This wheel rolls freely under the rear of a toy robot that also has to skid sideways when it meets a wall, so grip is unwelcome. It turns at about 190 rpm on a fixed brass bush of 4 mm diameter, held between the bush's 7 mm flange and a 5.6 mm screw head 4.4 mm away, with the axle 9 mm above the floor and tilted by 2 degrees. The load is 0.4 N in use and 10 N under a child's hand; two go into each kit, 200,000 a year, and nobody will ever oil them.

Low friction at the tread and a dry bearing on brass both point to acetal, and the quantity to an injection mould.

The wheel is 18 mm across, as the axle height asks, and 4 mm wide, which leaves 0.4 mm of end play. The bore is 4.2 mm, 0.2 mm over the bush, with a 0.4 mm chamfer on one side to start it. The tread is plain and hard. Its edges are rounded to 1 mm, because on the tilted axle the wheel runs on one edge and a sharp corner would dig in.

A solid disc 4 mm thick would sink as it cools, so it is cored from one side to a 1.5 mm web between a 1.6 mm rim and a hub with a 1.5 mm wall. These near-equal sections cool together, and the hub keeps 3.6 mm of bearing length.

CAD program (FreeCAD, mm):

```python
"""Wheel. Its flat face lies on z = 0; it is cored from the other side."""

import FreeCAD as App
import Part
from FreeCAD import Vector

LEAD = 0.4
INNER_R = 0.4  # between a moulded wall and its floor
RUN = 0.2  # running play on a diameter
WHEEL_D = 18
WHEEL_W = 4
WHEEL_R = 1
WHEEL_RIM, WHEEL_WEB, WHEEL_HUB_D = 1.6, 1.5, 7.2
BUSH_D = 4


def circles_at(shape, z):
    """The circular edges of the shape that lie at height z."""
    return [e for e in shape.Edges if isinstance(e.Curve, Part.Circle)
            and abs(e.Curve.Axis.z) > 0.99 and abs(e.Curve.Center.z - z) < 0.01]


wheel = Part.makeCylinder(WHEEL_D / 2, WHEEL_W)
wheel = wheel.makeFillet(WHEEL_R, circles_at(wheel, 0) + circles_at(wheel, WHEEL_W))

floor = Vector(0, 0, WHEEL_WEB)
core = Part.makeCylinder(WHEEL_D / 2 - WHEEL_RIM, WHEEL_W - WHEEL_WEB, floor)
core = core.cut(Part.makeCylinder(WHEEL_HUB_D / 2, WHEEL_W - WHEEL_WEB, floor))
wheel = wheel.cut(core)
wheel = wheel.makeFillet(INNER_R, circles_at(wheel, WHEEL_WEB))

wheel = wheel.cut(Part.makeCylinder((BUSH_D + RUN) / 2, WHEEL_W))
bore_edge = min(circles_at(wheel, WHEEL_W), key=lambda e: e.Length)
wheel = wheel.makeChamfer(LEAD, [bore_edge])

result = wheel
Part.show(result)
```
